A robot's curved bay door is moved by links at top and bottom. Its hidden carrier joins the door to those links and presses the bay's seal.

Datum: robot axis and floor, y rearward. The upper links' undersides are at z = 852, the lower link's top at z = 640; allow a 1 mm bush flange at each and 1 mm total end play. Pin bosses with 12 mm spigots go at (20, -155) top and bottom, and at (-97, -121) top only. A 40 mm stiffening tube stands between top and bottom at (-45, -150).

The seal needs a flat face at y = -106 around an opening 202 × 176 mm, centred at z = 739; its lip lands within 2 mm of the opening. Four door mounts take M4 screws at x = ±86, z = 680 and 800. The door's inside has a radius of 201 mm.

Expect a 100 N tug at the door's foot. 200 a year.

One folded sheet can give the seal its flat face and the links their two shelves. I laser cut 3 mm 5052-H32 aluminium and bend it into a channel open toward the door.

The shelves' outer faces are at z = 641 and 850. With the bush flanges, that leaves the 1 mm of end play. The web is 224 mm wide, and its flat part begins at z = 647, so the seal's lip stays clear of the lower bend.

The shelves follow a 194 mm radius and clear the door's inside by 7 mm. Their front corners are rounded to 10 mm.

An open channel twists easily when the door's foot is pulled, so the tube is welded between the shelves. The 12 mm boss holes are reamed after bending, in a jig, so the upper and lower pins line up despite bending error. The bosses are then welded in.

CAD program (OpenSCAD, mm):

```openscad
// Door carrier.

$fn = 96;

SHIELD_R = 204;
HEAVY_SHEET = 3;
STUB_X = 86;
DOOR_STUB_Z = [680, 800];
CRANK_PIN = [-97, -121];
GUIDE_PIN = [20, -155];
// 1 mm of end play between the links
CARRIER_Y = -106;
CARRIER_HALF = 112;
CARRIER_R = 194;
CARRIER_Z = 641;
CARRIER_TOP = 850;
CORNER_R = 10;
PIN_BOSS_SPIGOT = 12;
CLEAR_M4 = 4.5;  // ISO 273 medium

t = HEAVY_SHEET;
eps = 0.01;

// A rectangle between two corners, rounded by r.
module rounded(low, high, r) {
    translate([low.x + r, low.y + r])
        offset(r = r)
            square([high.x - low.x - 2 * r, high.y - low.y - 2 * r]);
}

// The section of the sheet, open towards -y, with bends of inside radius t.
module folded() {
    difference() {
        rounded([-SHIELD_R, CARRIER_Z], [CARRIER_Y, CARRIER_TOP], 2 * t);
        rounded([-SHIELD_R - 4 * t, CARRIER_Z + t], [CARRIER_Y - t, CARRIER_TOP - t], t);
    }
}

// The outline of the flanges from above, with rounded front corners.
module plan() {
    offset(r = CORNER_R)
        intersection() {
            circle(r = CARRIER_R - CORNER_R, $fn = 360);
            translate([-CARRIER_HALF + CORNER_R, -CARRIER_R])
                square([2 * (CARRIER_HALF - CORNER_R), CARRIER_R]);
        }
}

// A round hole from z0 to z1.
module hole(d, z0, z1) {
    translate([0, 0, z0 - eps])
        cylinder(d = d, h = z1 - z0 + 2 * eps);
}

difference() {
    intersection() {
        rotate([90, 0, 90])
            linear_extrude(2 * CARRIER_HALF, center = true)
                folded();
        translate([0, 0, CARRIER_Z - 1])
            linear_extrude(CARRIER_TOP - CARRIER_Z + 2)
                plan();
    }

    translate(GUIDE_PIN)
        hole(PIN_BOSS_SPIGOT, CARRIER_Z, CARRIER_TOP);
    translate(CRANK_PIN)
        hole(PIN_BOSS_SPIGOT, CARRIER_TOP - t, CARRIER_TOP);
    for (z = DOOR_STUB_Z, x = [STUB_X, -STUB_X])
        translate([x, CARRIER_Y, z])
            rotate([90, 0, 0])
                hole(CLEAR_M4, 0, t);
}
```
